- Joins a pool cleaner's body to the floor parts, and is the bearing for a guide disc that turns freely around it.
- Heights are from the pool floor, radii from the vertical axis.
- Disc: soft, 103 mm hole, 3.2 mm thick, top face at 20 mm.
- Body above: a head of two shells, solvent-cemented to this part. Round rim of 54 mm radius standing at 22.5 mm, its underside rising 0.6° to both sides. On the side the body leans to, the head's heel juts out past the rim, about 50 mm wide, with its underside at 24.1 mm. A 4.2 mm notch through the heel's 2.5 mm floor, 60 mm from the axis, sets the body's direction.
- Soft pad below: ring gripping at 50.2 mm radius, between 12.5 and 16.3 mm. Owners remove it by hand.
- Inlet plate: base 88.6 x 44.8 mm with 6 mm corners, 2.5 mm thick, underside at 12.5 mm. A flapper 38 x 45 mm in section goes in first by the same way.
- If the disc snags, a 100 N hose pull tries to draw it off past the pad.
- Chlorinated water, sand, sun. 20,000 a year.

One ASA moulding does three jobs: flange, bearing neck and floor. The neck is 101.4 mm across, which gives the disc 0.8 mm of radial play. The flange is 143 mm across and 3 mm thick, with its underside 0.5 mm above the disc.

The pad has to hold without screws, so the neck carries a bead 0.8 mm high. Its lower side is a ramp for stretching the pad on, and its back is steep to resist the disc's pull. The bead's 51.5 mm radius equals that of the disc's hole, so the disc slips over it. The neck is undercut between bead and flange and needs two slides in the mould.

A 1 mm recess takes the body's rim. Its floor rises with the same 0.6°, so the rim touches all round. A 4 mm dowel fits the notch. The floor opening is 89 x 45.2 mm: the flapper passes through it, then the inlet plate fills it with 0.2 mm to spare per side.

The model, in CadQuery:

```python
"""Foot."""

from math import radians, tan
import cadquery as cq

WALL, DRAFT, DEEP_DRAFT = 2.5, 0.6, 1
GLUE_GAP, RUN_GAP, LEAD_IN = 0.1, 0.3, 0.5
DISC_TOP = 20
FLANGE_R, FLANGE_T, GROOVE_PLAY = 71.5, 3, 0.5
FLANGE_BOTTOM = DISC_TOP + GROOVE_PLAY
FLANGE_TOP = FLANGE_BOTTOM + FLANGE_T
HEAD_BASE = FLANGE_TOP - 1
HEAD_BASE_R = 54
BLEND_W, BLEND_H, BLEND_GAP = 5, 1.1, 64  # the flange rises into the head, but for a gap under the heel
NECK_R, NECK_BOTTOM = 50.7, 12.5
BEAD_H, BEAD_LEAD, BEAD_LAND, BEAD_BACK = 0.8, 1.3, 0.3, 0.6  # the pad is stretched over this bead
DOWEL_X, DOWEL_D = 60, 4  # clocks the head on the foot
HEEL_FLOOR = FLANGE_TOP + 0.6
INLET_REAR = 44.3
INLET_HALF = 22.4
INLET_CORNER = 6
INLET_PLAY = 0.2


def slope(depth, draft=DRAFT):
    return depth * tan(radians(draft))


def turned(profile):
    """A body of revolution about z, from (radius, height) corners."""
    return cq.Workplane("XZ").polyline(profile).close().revolve(360, (0, 0, 0), (0, 1, 0))


def post(diameter, height):
    """A drafted round boss or pin, standing on the origin."""
    return cq.Workplane(obj=cq.Solid.makeCone(diameter / 2, diameter / 2 - slope(height, DEEP_DRAFT), height))


def neck_bead(r):
    """The corners of the bead on a neck of radius r, from its crest up its steep back."""
    crest = NECK_BOTTOM + BEAD_LEAD
    return [(r + BEAD_H, crest), (r + BEAD_H, crest + BEAD_LAND), (r, crest + BEAD_LAND + BEAD_BACK)]


def make_foot():
    bore, floor_top, rim = NECK_R - WALL, NECK_BOTTOM + WALL, HEAD_BASE_R + 0.5
    gap = (
        cq.Workplane("XY", origin=(0, 0, FLANGE_TOP))
        .center(FLANGE_R / 2, 0)
        .rect(FLANGE_R, BLEND_GAP)
        .extrude(WALL, taper=-45)
    )
    blend = (
        cq.Workplane("XZ")
        .moveTo(rim + BLEND_W, FLANGE_TOP)
        .sagittaArc((rim + 0.6, FLANGE_TOP + BLEND_H), BLEND_H / 6)
        .lineTo(rim + 0.1, FLANGE_TOP + BLEND_H)
        .lineTo(rim, FLANGE_TOP)
        .close()
        .revolve(360, (0, 0, 0), (0, 1, 0))
        .cut(gap)
    )
    # The recess's floor rises to both sides with the draft of the head's shells, so that their rim lies on it all round
    recess = (
        cq.Workplane("YZ")
        .polyline([(0, HEAD_BASE), (rim, HEAD_BASE + slope(rim)), (rim, FLANGE_TOP),
                   (-rim, FLANGE_TOP), (-rim, HEAD_BASE + slope(rim))])
        .close()
        .extrude(FLANGE_R, both=True)
        .intersect(turned([(0, HEAD_BASE), (HEAD_BASE_R + GLUE_GAP, HEAD_BASE), (rim, FLANGE_TOP), (0, FLANGE_TOP)]))
    )
    # Flange with the head's recess, and the neck that the disc turns on and the pad is stretched over
    foot = (
        turned([(0, NECK_BOTTOM), (NECK_R - 0.2, NECK_BOTTOM), *neck_bead(NECK_R), (NECK_R, FLANGE_BOTTOM),
                (FLANGE_R, FLANGE_BOTTOM + slope(FLANGE_R - NECK_R)), (FLANGE_R - 0.1, FLANGE_TOP),
                (bore + 0.1, FLANGE_TOP), (bore, floor_top), (0, floor_top)])
        .faces(">Z").edges(cq.selectors.RadiusNthSelector(-1)).fillet(1.8)
        .cut(recess)
        .union(blend)
    )
    # The flapper goes in through this opening, and the inlet plate's base then fills it
    inlet = (
        cq.Workplane("XY", origin=(0, 0, NECK_BOTTOM))
        .box(2 * (INLET_REAR + INLET_PLAY), 2 * (INLET_HALF + INLET_PLAY), WALL, centered=(True, True, False))
        .edges("|Z").fillet(INLET_CORNER + INLET_PLAY)
    )
    foot = (
        foot.cut(inlet)
        .faces("<Z").wires(cq.selectors.LengthNthSelector(0)).edges().chamfer(RUN_GAP)
    )
    dowel = post(DOWEL_D, HEEL_FLOOR + WALL - FLANGE_TOP).translate((DOWEL_X, 0, FLANGE_TOP))
    return foot.union(dowel).edges(">Z").chamfer(LEAD_IN)


result = make_foot()
```
